The air slider of a charcoal grill ends in a flat steel tongue, and the user needs something cool to pull and push it by.

- Tongue: 1 mm thick, 40 mm wide, 36 mm long from its bend to its tip, level. It has a 3.5 mm hole on its centreline, 12 mm from the tip.
- A fixed strip below reaches 4 mm along the tongue from the bend. Nothing there may hang more than 10.8 mm under the tongue.
- Pull and push: up to 20 N, bare-handed, with the grill alight.
- It must not come off or turn on the tongue.
- Outdoor use, near radiant heat. Quantity 2,000 a year.

Beech conducts little heat and is cheap to cut, so the knob is a plain block, 40 × 40 × 20 mm, sawn from a planed batten with 1.5 mm rounded edges. It is as wide as the tongue and thick enough for finger and thumb.

A slit 1.2 mm wide and 32 mm deep takes the tongue, with 0.2 mm left for glue. The tip meets the slit's end, which leaves 8 mm of solid wood to take the push. The slit's walls keep the block from turning.

A 3 mm wood screw goes down through the block's centre, which falls exactly on the tongue's hole, and locks the pull. Its 2.1 mm pilot is countersunk for a 6 mm head. The slit lies at mid-height, so the block hangs 9.5 mm below the tongue and clears the strip by 1.3 mm. Drilling, countersinking and slitting take one set-up; then the block is oiled.

The part in CadQuery (millimetres):

```python
"""Slider block."""

import cadquery as cq

WOOD_HEAD = 6
WOOD_PILOT = 2.1
BLOCK, BLOCK_H, BLOCK_R = 40, 20, 1.5
SLIT_W, SLIT_DEPTH = 1.2, 32

slit = cq.Workplane("XY", origin=(BLOCK / 2 - SLIT_DEPTH, 0, 0)).box(
    SLIT_DEPTH, BLOCK, SLIT_W, centered=(False, True, True)
)

block = (
    cq.Workplane("XY")
    .box(BLOCK, BLOCK, BLOCK_H)
    .edges("|X")
    .fillet(BLOCK_R)
    .cut(slit)
    .faces(">Z")
    .workplane(origin=(0, 0, 0))
    .cskHole(WOOD_PILOT, WOOD_HEAD, 90)
)

result = block
```
